A robotic hand grips with soft tips, and the thumb's works against all four fingers. Design the soft cover. Datum: last joint's axis; x to the tip, z to the gripping side.
- It goes over a stiff post from x = 5.8 to 25.5. The post's half width falls from 7.4 to 6 and its upper face from z = 4 to 2; its back is flat at z = −5.4.
- The joint's fork ends 5.2 from the axis, and nothing may rub on it. The joint bends up to 90° toward the gripping side. Behind it the fork's neck slopes up on that side, from 5.2 above the axis at 5.5 behind it to 6.4 at 7.6 behind.
- On the back, a hard nail with a 6.3 mm boss at x = 15 is screwed to the post. Its plate stops 1.3 mm from the post.
- Grip load 8 N on the pad, on objects of any shape.
- It must come off for replacement.
- Dry rooms, 20 a year plus spares.

The grip has to come from a pad that yields, so most of the rubber lies on the gripping side: about 5 mm over the post, 3.4 at the sides and 7 at the very tip. The outside is rounded lengthwise and across, 21.4 mm at its widest, so it meets objects of any shape without an edge.

The back is only 1.6 mm thick. The nail's plate leaves it 1.3, and so squeezes it by about a fifth and holds the cover on without adhesive. A 6.4 mm hole lets the nail's boss through to the post, so the screw tightens on something hard. With the nail off, the cover pulls off forward.

It starts at x = 5.8, 0.6 clear of the fork's round end. At 90° of bend, though, the upper edge of its mouth comes down over the sloping neck, so the mouth's top lies at only z = 6. The neck is 5.49 high there, which leaves about 0.3. With the top at z = 6.6 it would meet the neck where that is 5.83 high, and they would touch by 0.03.

A soft rubber, about Shore A 40, is moulded in a simple two-part mould. A slide in the shape of the post forms the inside, and the rubber is stretched off it.

The model, in build123d:

```python
"""Thumb tip."""

import functools
import math
from types import SimpleNamespace
from build123d import *

FINGER_RANGE = dict(spread=(-20, 20), knuckle=(-15, 90), curl=(0, 90))
THUMB_RANGE = dict(roll=(-60, 60), lift=(-17, 70), tilt=(-12, 12), bend=(-40, 40), tip=(-15, 90))
SIDE_PLAY = 0.1
FORK_GAP = 11.5
HUB_W = FORK_GAP - 2 * SIDE_PLAY
GROOVE_R = 4.9
STOP_GAP = 0.25  # from the axis to each shoulder of a straight joint
NAIL_BOSS_D = 6.4
SKIN_BACK_T = 1.6
FINGER_TIP = SimpleNamespace(
    hub_r=5.4, hub_w=HUB_W, groove_r=GROOVE_R, groove_w=2.4, heel=(STOP_GAP, -6.8), back=-5.6, knot_x=5.7, screw_x=14, range=FINGER_RANGE["curl"],
    post=[(5.5, 5.65, 3.7), (22, 3.8, 1)],  # x, half width, top
    rows=[(5.5, 8.4, 6, 4.8), (8, 8.3, 7, 5.4), (12, 7.8, 7.1, 5.4), (16, 7.3, 6.7, 5.1), (20, 6.7, 5.9, 4.7), (22.6, 6.2, 5, 4.4), (24.8, 5.5, 3.6, 4), (26.3, 4.6, 1.2, 3.4), (27, 2.8, -2, 2.1)],  # x, half width, top, corner
    nail=[(5.7, 6.8, 1), (12, 6.8, 30), (27.5, 4.6, 3.8)])
THUMB_TIP = SimpleNamespace(
    hub_r=5.2, hub_w=14.8, groove_r=4.3, groove_w=2.4, heel=(1.9, -7.2), back=-7, knot_x=4.3, screw_x=15, range=THUMB_RANGE["tip"],
    post=[(5.8, 7.4, 4), (25.5, 6, 2)],
    rows=[(5.8, 10.5, 6, 6), (8.5, 10.7, 8.2, 7.6), (13, 10.5, 8.5, 8), (19, 10.1, 8.2, 7.9), (24, 9.6, 7.4, 7.6), (27.5, 8.6, 6, 7), (30.2, 6.8, 3.8, 5.6), (31.8, 4.6, 1, 3.8), (32.5, 2.4, -2.4, 1.9)],  # the first is so low that it clears the fork's neck at full bend
    nail=[(6.5, 9.8, 1), (19, 9.8, 30), (32.2, 8.6, 8.2)])
ADD, CUT, KEEP = Mode.ADD, Mode.SUBTRACT, Mode.INTERSECT
FAR = 150


def outline(points):
    """A face through corners (x, y) or (x, y, radius)."""
    corners, edges, ends = [Vector(p[0], p[1]) for p in points], [], []
    for k, (point, corner) in enumerate(zip(points, corners)):
        radius = point[2] if len(point) > 2 else 0
        back, on = (corners[k - 1] - corner).normalized(), (corners[(k + 1) % len(corners)] - corner).normalized()
        half = math.radians(back.get_angle(on)) / 2
        ends.append((corner + back * (radius / math.tan(half)), corner + on * (radius / math.tan(half))))
        edges.append([Edge.make_three_point_arc(ends[k][0], corner + (back + on).normalized() * (radius / math.sin(half) - radius), ends[k][1])] if radius else [])
    for k, (_, start) in enumerate(ends):
        stop = ends[(k + 1) % len(ends)][0]
        if (stop - start).length > 1e-4:
            edges[k].append(Edge.make_line(start, stop))
    face = Face(Wire([edge for pair in edges for edge in pair]))
    return face if face.normal_at().Z > 0 else -face


def both_sides(half):
    """The corners of an outline that is symmetric about its x axis."""
    return [*half, *[(p[0], -p[1], *p[2:]) for p in reversed(half)]]


def plan(face, z0, z1, mode=CUT):
    """Extrudes a sketch in x, y between two heights."""
    extrude(Pos(0, 0, z0) * face, amount=z1 - z0, dir=(0, 0, 1), mode=mode)


def side(face, y0, y1, mode=CUT):
    """Extrudes a sketch in x, z across the piece."""
    extrude(Pos(0, y0, 0) * (Plane.XZ * face), amount=y1 - y0, dir=(0, 1, 0), mode=mode)


def bore(at, way, d, depth, mode=CUT):
    add(Solid.make_cylinder(d / 2, depth, Plane(origin=tuple(at)[:3], z_dir=way)), mode=mode)


Z = Vector(0, 0, 1)


@functools.cache
def tip_post(finger):
    """What the rubber tip is drawn over."""
    tip = FINGER_TIP if finger else THUMB_TIP
    (x0, w0, z0), (x1, w1, z1) = tip.post
    floor = tip.back + SKIN_BACK_T
    with BuildPart() as post:
        side(outline([(x0, floor), (x1, floor, 1.5), (x1, z1, 2.5), (x0, z0)]), -w0, w0, ADD)
        plan(outline(both_sides([(x0 - 1, w0), (x0 + 3, w0), (x1 + 0.5, w1)])), -FAR, FAR, KEEP)
    return post.part


@functools.cache
def tip_envelope(finger):
    tip = FINGER_TIP if finger else THUMB_TIP
    with BuildPart() as skin:
        loft([Plane.YZ.offset(x) * outline([(-w, tip.back, 0.8), (w, tip.back, 0.8), (w, top, r), (-w, top, r)]) for x, w, top, r in tip.rows])
    return skin.part


tip = THUMB_TIP

with BuildPart() as skin:
    add(tip_envelope(tip is FINGER_TIP))
    add(tip_post(tip is FINGER_TIP), mode=CUT)
    bore((tip.screw_x, 0, tip.back - 1), Z, NAIL_BOSS_D, SKIN_BACK_T + 2)

result = skin.part
```
